- Lower skin of a spraying drone's nose frame. It ties two arm roots to the beams and carries small units.
- Datum: craft centre, x toward the tail, y right. Interfaces are mirrored in y unless listed singly.
- Arm roots: 56 mm wide, axes through (-348, ±261), 37.5° from y. Inboard of those points: M5 threads at 80 and 97 mm, 12 mm either side; 8 mm pins at 74 and 97 mm on the axis.
- Side beams, 20 mm wide, y ±205: M5 at x -230 and -202, 8 mm pin at -250.
- Cross beam, x -262: M5 at y ±90.
- Camera below: M4 at (-408, ±22).
- Units above: M3 at (-335, ±50) and (-432, ±47).
- Grommets for 16 mm holes: (-385, 95), (-385, 60), (-385, -95).
- A tank fills the space behind x -248 between the beams.
- Load: 4.2 kN in the plane at each root.
- 200 a year.

The main load lies in the plane, so a flat plate carries it without ribs. I use 3 mm 6061-T6, laser cut, with the pin holes and threads drilled afterwards.

Two 8 mm pins take each root's pull: 4,200 / (2 x 8 x 3) = 88 MPa on the hole walls. The M5 screws then only clamp, and their holes can be an easy 5.5 mm.

The plate ends at x -252, ahead of the tank. Two wings, 20 mm wide like the beams, run on beside it to x -192 and reach both beam screws. At the front the plate stops at x -452, 20 mm past the last unit's screws.

The small units screw into M3 threads cut in the plate itself, so they need no nuts underneath. Two windows of 60 x 70 mm have 10 mm corners, and the outline's corners are rounded 3 mm.

The part in build123d (millimetres):

```python
"""Lower nose deck."""

import math
from build123d import *

ARM_ANGLE = 37.5  # from the cross axis
HINGE_X = 348
HINGE_Y = 261
SLEEVE_D = 56
DECK_HI = 720
DECK_T = 3
DECK_TOP = DECK_HI + DECK_T
BEAM_W = 20
BEAM_Y = 205
CROSS_HOLE_Y = 90
CROSS_XS = (-262, 130.5, 291.5)
CELL_XS = (-216, 82)
CELL_PITCH = 28
CELL_HOLE_XS = [x + side * CELL_PITCH / 2 for x in CELL_XS for side in (-1, 1)]
DUCT_X = -28
DUCT_HOLE_XS = (2 * DUCT_X - CELL_HOLE_XS[2], CELL_HOLE_XS[2])
DECK_EDGE_S, NOSE_DECK_TIP, TAIL_DECK_TIP, WING_HOLE_X = -62, 452, 428, 150
NOSE_WING_X, TAIL_WING_XS = -192, dict(lower=140, upper=56)
DOWEL_D = 8
BEAM_DOWEL_XS = (-250, 172)
BLOCK_PITCH = 52
ROOT_TOP_HOLES, ROOT_TOP_DOWELS = [(-69, 0), (-99, 0)], [(-84, 0)]
ROOT_BOTTOM_HOLES, ROOT_BOTTOM_DOWELS = [(s, t) for s in (-80, -97) for t in (-12, 12)], [(-74, 0), (-97, 0)]
SKID_X = -18
SKID_HALF = 242
LEG_FLANGE_PITCH = 60
COVER_WALL = 2
COVER_DRAFT = 3
COVER_TOOL_Z = 621
FACET_S = -51
HORN_X = 342
HORN_Y = 143
COVER_SCREW_T = 117
TAB_T = 2
TAB_HOLE = 14
BATTERY_X = 211
BAY_Y = 122
GUIDE = (80, 118.5, 138)
GUIDE_SCREW = (27, 131)
HOOK_W = 24
SOCKET_X = 298
SOCKET_SIZE = (26, 70, 25)
SOCKET_EAR_X = 7
BUS_LUG_Y = 50
CARRIER_SCREW_X = 384
BOARD_X = -402
BOARD_HOLES = [(x, y) for x in (-60, 60) for y in (-30, 30)]
TRAY_X = -322
DAMPERS = [(x, y) for x in (-33, 33) for y in (-37, 37)]
UNITS = dict(pilot=(46, 58, 18), radio=(46, 46, 22), rtk=(46, 46, 14), power=(60, 90, 30), radar=(22, 84, 52))
EAR = 5
RADIO_AT, RTK_AT, POWER_AT, FRONT_RADAR_AT, REAR_RADAR_AT = (-305, 92), (-305, -92), (-335, 0), (-432, 0), (408, 0)
CAMERA_X = -408
REAR_CAMERA_X = 385
CAMERA_SCREW_Y = 22
LEAD_WAYS, LEAD_WAY_D = [(-385, 95), (-385, 60), (-385, -95)], 16  # grommets under the nose
LOOM_WINDOW = (56, 44)
LOOM_WINDOWS = {-1: (-368, 96), 1: (347, 106)}
CLEAR = {3: 3.4, 4: 4.5, 5: 5.5, 6: 6.6, 8: 9}
CLINCH = {4: (5.4, 7.9), 5: (6.4, 8.7)}  # self-clinching nuts: shank, body
DOWN = (Align.CENTER, Align.CENTER, Align.MAX)
FROM_Y = (Align.CENTER, Align.MIN)
Z = Vector(0, 0, 1)
SIDES = (-1, 1)


def sin(a):
    return math.sin(math.radians(a))


def cos(a):
    return math.cos(math.radians(a))


def tan(a):
    return math.tan(math.radians(a))


def drilled(places, d, depth):
    with Locations(*places):
        Cylinder(d / 2, depth, align=DOWN, mode=Mode.SUBTRACT)


def on_arm(s, t):
    """The plan position of a point of the rear right arm; t counts toward the centre line."""
    return (HINGE_X + s * sin(ARM_ANGLE) + t * cos(ARM_ANGLE), HINGE_Y + s * cos(ARM_ANGLE) - t * sin(ARM_ANGLE))


def across_arm(y, s):
    """Where the line square to that arm at s crosses y."""
    return (HINGE_X + (s - (y - HINGE_Y) * cos(ARM_ANGLE)) / sin(ARM_ANGLE), y)


def beside_root(y):
    """Where the outer side of that arm's root crosses y."""
    x0, y0 = on_arm(0, -SLEEVE_D / 2)
    return (x0 + (y - y0) * tan(ARM_ANGLE), y)


def both_sides(half):
    return [*half, *[(x, -y) for x, y in half[::-1] if y]]


LEG_XS = [SKID_X + side * SKID_HALF for side in SIDES]
LEG_HOLE_XS = [x + side * LEG_FLANGE_PITCH / 2 for x in LEG_XS for side in SIDES]
BEAM_HOLE_XS = sorted({*CELL_HOLE_XS, *DUCT_HOLE_XS, *LEG_HOLE_XS[1:], WING_HOLE_X})
BLOCK_HOLE_XS = (-BLOCK_PITCH / 2, BLOCK_PITCH / 2)
BLOCKS = [(LEG_XS[1], side * (BEAM_Y - BEAM_W)) for side in SIDES] + [(BATTERY_X, -GUIDE[1] - BEAM_W / 2)]


def ears(unit, place):
    return [(place[0], place[1] + side * (UNITS[unit][1] / 2 + EAR)) for side in SIDES]


def root_holes(holes, end):
    return [(end * x, side * y) for x, y in (on_arm(s, t) for s, t in holes) for side in SIDES]


def pairs(xs, y):
    return [(x, side * y) for x in xs for side in SIDES]


def facet_s(z, inset=0):
    """Where a cover's slanted face crosses its arm, at height z."""
    return FACET_S - inset - (z - COVER_TOOL_Z) * tan(COVER_DRAFT)


TAB_S = facet_s(DECK_TOP + TAB_T, COVER_WALL)
GUIDE_SCREWS = [(BATTERY_X + side * GUIDE_SCREW[0], GUIDE_SCREW[1]) for side in SIDES]
BLOCK_SCREWS = [(x + along_x, y) for x, y in BLOCKS for along_x in BLOCK_HOLE_XS]
BOARD_POSTS = [(BOARD_X - y, x) for x, y in BOARD_HOLES]
TRAY_POSTS = [(TRAY_X + x, y) for x, y in DAMPERS]
SOCKET_SCREWS, CARRIER_SCREWS = pairs([SOCKET_X + SOCKET_EAR_X], SOCKET_SIZE[1] / 2 + EAR), pairs([CARRIER_SCREW_X], BUS_LUG_Y)


def deck_holes(end, level):
    """A deck's clearance holes by their size, its M3 threads, the seats of its M4 clinch nuts, and its spring pins. The nose is end -1, the tail end 1."""
    on_beams = [x for x in BEAM_HOLE_XS if (x < NOSE_WING_X if end < 0 else x > TAIL_WING_XS[level])]
    frame = root_holes(ROOT_BOTTOM_HOLES if level == "lower" else ROOT_TOP_HOLES, end) + pairs(on_beams, BEAM_Y) + pairs([x for x in CROSS_XS if x * end > 0], CROSS_HOLE_Y)
    dowels = root_holes(ROOT_BOTTOM_DOWELS if level == "lower" else ROOT_TOP_DOWELS, end) + pairs([BEAM_DOWEL_XS[end > 0]], BEAM_Y)
    clear, nuts = {CLEAR[5]: frame + (BLOCK_SCREWS if end > 0 else []), CLEAR[4]: GUIDE_SCREWS if end > 0 else []}, []
    if level == "lower":
        clear[CLEAR[4]] = clear[CLEAR[4]] + pairs([CAMERA_X if end < 0 else REAR_CAMERA_X], CAMERA_SCREW_Y)
        clear[LEAD_WAY_D] = LEAD_WAYS if end < 0 else [(REAR_CAMERA_X - 35, 0)]
        threads = ears("power", POWER_AT) + ears("radar", FRONT_RADAR_AT) if end < 0 else ears("radar", REAR_RADAR_AT)
    else:
        nuts = root_holes([(TAB_S - TAB_HOLE, COVER_SCREW_T)], end) + (TRAY_POSTS + pairs([-HORN_X], HORN_Y) if end < 0 else CARRIER_SCREWS)
        threads = BOARD_POSTS + ears("radio", RADIO_AT) + ears("rtk", RTK_AT) if end < 0 else SOCKET_SCREWS
    return clear, threads, nuts, dowels


DECK_WINDOWS = {  # x, y, length, width
    (-1, "lower"): [(-315, side * 105, 60, 70) for side in SIDES],
    (-1, "upper"): [(x, y, *LOOM_WINDOW) for x, y in both_sides([LOOM_WINDOWS[-1]])] + [(TRAY_X, 0, 60, 46)],
    (1, "lower"): [(BATTERY_X, side * 157, 120, 26) for side in SIDES] + [(345, side * 80, 56, 90) for side in SIDES],
    (1, "upper"): [(BATTERY_X, side * 157, 120, 26) for side in SIDES] + [(x, y, *LOOM_WINDOW) for x, y in both_sides([LOOM_WINDOWS[1]])],
}


def deck_outline(end, level):
    """The laser's cut of a deck, without its drilled holes."""
    outer, inner = BEAM_Y + BEAM_W / 2, BEAM_Y - BEAM_W / 2
    tip, wing, back = (NOSE_DECK_TIP, -NOSE_WING_X, -CROSS_XS[0]) if end < 0 else (TAIL_DECK_TIP, TAIL_WING_XS[level], CROSS_XS[1])
    back -= BEAM_W / 2
    half = [(tip, 50), across_arm(120, DECK_EDGE_S), on_arm(DECK_EDGE_S, -SLEEVE_D / 2), beside_root(outer), (wing, outer), (wing, inner), (back, inner)]
    with BuildSketch() as deck:
        Polygon(*[(end * x, y) for x, y in both_sides(half)][::end], align=None)
        fillet(deck.vertices(), 3)
        for x, y, length, width in DECK_WINDOWS[end, level]:
            with Locations((x, y)):
                RectangleRounded(length, width, 10, mode=Mode.SUBTRACT)
        if end > 0:
            with Locations((BATTERY_X, 0)):
                RectangleRounded(CROSS_XS[2] - CROSS_XS[1] - BEAM_W, 2 * BAY_Y, 3, mode=Mode.SUBTRACT)
                if level == "upper":
                    RectangleRounded(HOOK_W + 4, GUIDE[2] - 2, 2, align=FROM_Y, mode=Mode.SUBTRACT)
        for d, places in deck_holes(end, level)[0].items():
            if places:
                with Locations(*places):
                    Circle(d / 2, mode=Mode.SUBTRACT)
    return deck.sketch


end = -1
level = "lower"

with BuildPart() as plate:
    extrude(deck_outline(end, level), DECK_T, dir=Z)
    for d, places in zip((3, CLINCH[4][0], DOWEL_D), deck_holes(end, level)[1:]):
        if places:
            drilled([Pos(x, y, DECK_T) for x, y in places], d, DECK_T)

result = plate.part
```
